In a benchtop spin coater, the spindle hangs from a plate that stands on four equal columns. Design the column.

1. It stands on a 2 mm sheet floor. Its upper end meets a sheet brace 138.5 mm above the floor's upper face, and the plate lies on that brace.
2. Floor, brace and plate each have a 5.5 mm hole on the column's axis.
3. The four carry about 2.5 kg, and 50 N more when the chuck is pressed on.
4. Even without the brace's help, the load's sideways resonance must lie above the top speed of 8,000 rpm. Take the feet as hinged and the heads as clamped.
5. The columns earth the plate to the floor.
6. A circuit board's edge passes 10 mm from the axis.
7. The place is dry, at 15 to 35 °C.
8. 480 are needed a year.

Sideways stiffness sets the diameter. 8,000 rpm is 133 Hz. About half of each column's own 0.19 kg sways with the 2.5 kg, 0.38 kg in all, so the four columns must give 2.88 × (2π × 133)² = 2.01 kN/mm. In steel, 15 mm across, they give 4 × 3 × 210,000 × 2,485 / 138.5³ = 2.36 kN/mm, and without the brace the load resonates at about 8,600 rpm. At 14 mm they would give 1.79 and, with their smaller mass, need 1.97: 9% too soft, with the resonance at about 7,600 rpm, below the top speed. Aluminium at 15 mm would give only a third of the steel's figure.

The column stays 2.5 mm clear of the circuit board.

The shape is a plain round bar, turned from free-cutting steel. The lathe faces both ends square and holds the length of 138.5 mm, so that the plate lies level on all four. Each end has an M5 thread, 12 mm deep, for a screw through the 5.5 mm holes. The outer edges have 0.5 mm chamfers. Zinc, 8 µm thick, keeps off rust and still conducts to earth.

The part in OpenSCAD (millimetres):

```openscad
// Pillar. Tapped M5 at both ends

$fn = 96;

THREAD_D = 5;
PITCH = 0.8;
TAP_DRILL = 4.2;
DRILL_POINT = 0.3;  // height of a 118 degree point, in diameters
LEAD_IN = 0.5;
PILLAR_D = 15;
PILLAR_L = 138.5;
PILLAR_THREAD = 12;
eps = 0.01;


function drill_depth(thread_depth) = thread_depth + round(3 * PITCH);


// Holes go down from the origin
module hole(d, depth) {
    translate([0, 0, -depth])
        cylinder(d = d, h = depth + eps);
}


module drilled_hole(d, depth) {
    rotate_extrude()
        polygon([
            [0, -depth - DRILL_POINT * d],
            [d / 2, -depth],
            [d / 2, eps],
            [0, eps]
        ]);
}


module tapped_hole(depth) {
    drilled_hole(TAP_DRILL, drill_depth(depth));
    hole(THREAD_D, depth);
}


module chamfered_cylinder(d, h, c) {
    rotate_extrude()
        polygon([
            [0, 0],
            [d / 2 - c, 0],
            [d / 2, c],
            [d / 2, h - c],
            [d / 2 - c, h],
            [0, h]
        ]);
}


module pillar() {
    difference() {
        chamfered_cylinder(PILLAR_D, PILLAR_L, LEAD_IN);
        rotate([180, 0, 0])
            tapped_hole(PILLAR_THREAD);
        translate([0, 0, PILLAR_L])
            tapped_hole(PILLAR_THREAD);
    }
}

pillar();
```
